A round 6 mm lead leaves the encoder cover of a servo motor through a 9.6 mm hole in a 2 mm plastic wall, and the gap between them must be closed to IP55 against water and oil mist. Taking the wall's outer face as datum, a cable clamp inside begins 4.5 mm below it, and 10 mm are free above. The clamp takes any pull, but the lead is bent sideways just outside the wall whenever the machine is cabled. The part is threaded on the lead first and then pushed into the hole from outside. One goes into each of 60,000 motors a year.

The gap is 1.8 mm a side. A nitrile sleeve with a 10.3 mm neck and a 6 mm bore has 2.15 mm of wall there, so the hole squeezes it by a sixth onto the lead. That seals both surfaces with one piece.

A 12.4 mm flange, 1.5 thick, stops it on the outside. Inside, a lip of 11.4 mm snaps out behind the wall and resists being pulled back. The lip tapers to 8 mm over 2 mm, which leads it into the hole and ends it 4 mm below the datum, 0.5 short of the clamp.

Outside, the sleeve runs on to 6 mm and thins to 8 mm diameter, so the lead bends over a soft cone and not over the edge of the hole. Compression moulding suits it: the tool parts under the flange, and the lip is soft enough to strip out.

CAD program (OpenSCAD, mm):

```openscad
// Lead bush.

$fn = 96;

hood_wall = 2;
encoder_lead_d = 6;
bush_hole_d = 9.6;  // the lead's plug passes it
bush_squeeze = 0.35;  // a side
bush_flange = [12.4, 1.5];  // diameter, thickness
bush_lip = [11.4, 2];  // diameter, length
bush_tail = [8, 6];  // diameter, length

// The lead bush, from its tail to its lip; z = 0 lies on the cover's roof.
module bush() {
    bore = encoder_lead_d / 2;
    neck = bush_hole_d / 2 + bush_squeeze;

    rotate_extrude()
        polygon([
            [bore, bush_tail[1]],
            [bush_tail[0] / 2, bush_tail[1]],
            [neck, bush_flange[1]],
            [bush_flange[0] / 2 - 0.1, bush_flange[1]],
            [bush_flange[0] / 2, 0],
            [neck, 0],
            [neck, -hood_wall],
            [bush_lip[0] / 2, -hood_wall],
            [bush_tail[0] / 2, -hood_wall - bush_lip[1]],
            [bore, -hood_wall - bush_lip[1]]
        ]);
}

bush();
```
